Two identical pinions per toy, 200,000 a year, drive nylon face gears of module 0.5: one with 32 teeth from a motor at 9,000 rpm, one with 22 teeth from a slower shaft that passes up to about 8 mN m. Both sit on the end of a 2 mm knurled steel shaft whose axis lies 2.5 mm from the face gear's pitch plane. Measured back from the shaft's tip, the mating teeth cross between 2.5 and 4.1 mm; there is room for 5 mm of pinion that way and 1.2 mm beyond the tip. They run greased and mustn't work loose.

A 2.5 mm pitch radius at module 0.5 gives 10 teeth. So few would be undercut at standard proportions, so the profile is shifted outward by 0.3 module, which thickens the roots. At 8 mN m the tooth force is 8/2.5 = 3.2 N.

Acetal runs well against nylon, and injection moulding forms teeth and bore in one shot. The bore is 1.96 mm for a press fit on the 2 mm shaft and leaves almost 1 mm of material under the tooth roots.

The bore is blind. Its 0.8 mm end stops on the shaft's tip, so the press sets the position without a gauge, and it stays inside the 1.2 mm of room. At 5.6 mm long, the pinion covers the mating teeth on both shafts with some to spare. The gate sits on the closed end, away from the teeth.

The part in FreeCAD (millimetres):

```python
"""Pinion. Its blind bore stops on the end of the shaft. z = 0 is the open end; the shaft's tip comes to z = 4.8."""

import math
import FreeCAD as App
import Part
from FreeCAD import Vector

SHAFT_PRESS = 1.96
LEAD_IN = 0.3
BLIND_END = 0.8
MODULE, SHIFT, BACKLASH = 0.5, 0.3, 0.08
PINION_TEETH = 10
PINION_L = 5.6


def turned(profile):
    """A profile of (radius, level) revolved about the z axis."""
    points = [Vector(r, 0, level) for r, level in profile]
    section = Part.Face(Part.makePolygon(points + points[:1]))
    return section.revolve(Vector(0, 0, 0), Vector(0, 0, 1), 360)


def bore(d, mouth, floor, lead=LEAD_IN):
    """A hole with a lead-in at its mouth."""
    r, inward = d / 2, math.copysign(1, floor - mouth)
    return turned([(0, mouth - 0.2 * inward), (r + lead, mouth - 0.2 * inward), (r + lead, mouth), (r, mouth + lead * inward), (r, floor), (0, floor)])


def spur(teeth, a, b, shift, backlash=BACKLASH):
    """Involute teeth of 20 degrees from a to b along the axis; the wheels have long tips and the pinions deep roots, for the play of plain bores."""
    pitch, pressure = MODULE * teeth / 2, math.radians(20)
    base = pitch * math.cos(pressure)
    root = pitch - MODULE * ((1.4 if shift > 0 else 1.25) - shift)
    tip = pitch + MODULE * ((1.15 if shift < 0 else 0.92) + shift)
    start = base if base > root + 0.05 else root
    step = 2 * math.pi / teeth

    def involute(r):
        t = math.acos(min(base / r, 1))
        return math.tan(t) - t

    def half(r):
        return (MODULE * (math.pi / 2 + 2 * shift * math.tan(pressure)) - backlash) / (2 * pitch) + involute(pitch) - involute(r)

    def at(k, r, side):
        angle = k * step + side * half(r)
        return Vector(r * math.cos(angle), r * math.sin(angle), a)

    edges = []
    for k in range(teeth):
        if start > root:
            edges.append(Part.LineSegment(at(k, root, -1), at(k, start, -1)).toShape())
        edges.append(Part.Arc(*(at(k, r, -1) for r in (start, (start + tip) / 2, tip))).toShape())
        edges.append(Part.LineSegment(at(k, tip, -1), at(k, tip, 1)).toShape())
        edges.append(Part.Arc(*(at(k, r, 1) for r in (tip, (start + tip) / 2, start))).toShape())
        if start > root:
            edges.append(Part.LineSegment(at(k, start, 1), at(k, root, 1)).toShape())
        edges.append(Part.LineSegment(at(k, root, 1), at((k + 1) % teeth, root, -1)).toShape())
    return Part.Face(Part.Wire(edges)).extrude(Vector(0, 0, b - a))


pinion = spur(PINION_TEETH, 0, PINION_L, SHIFT)
pinion = pinion.cut(bore(SHAFT_PRESS, 0, PINION_L - BLIND_END))

result = pinion
Part.show(result)
```
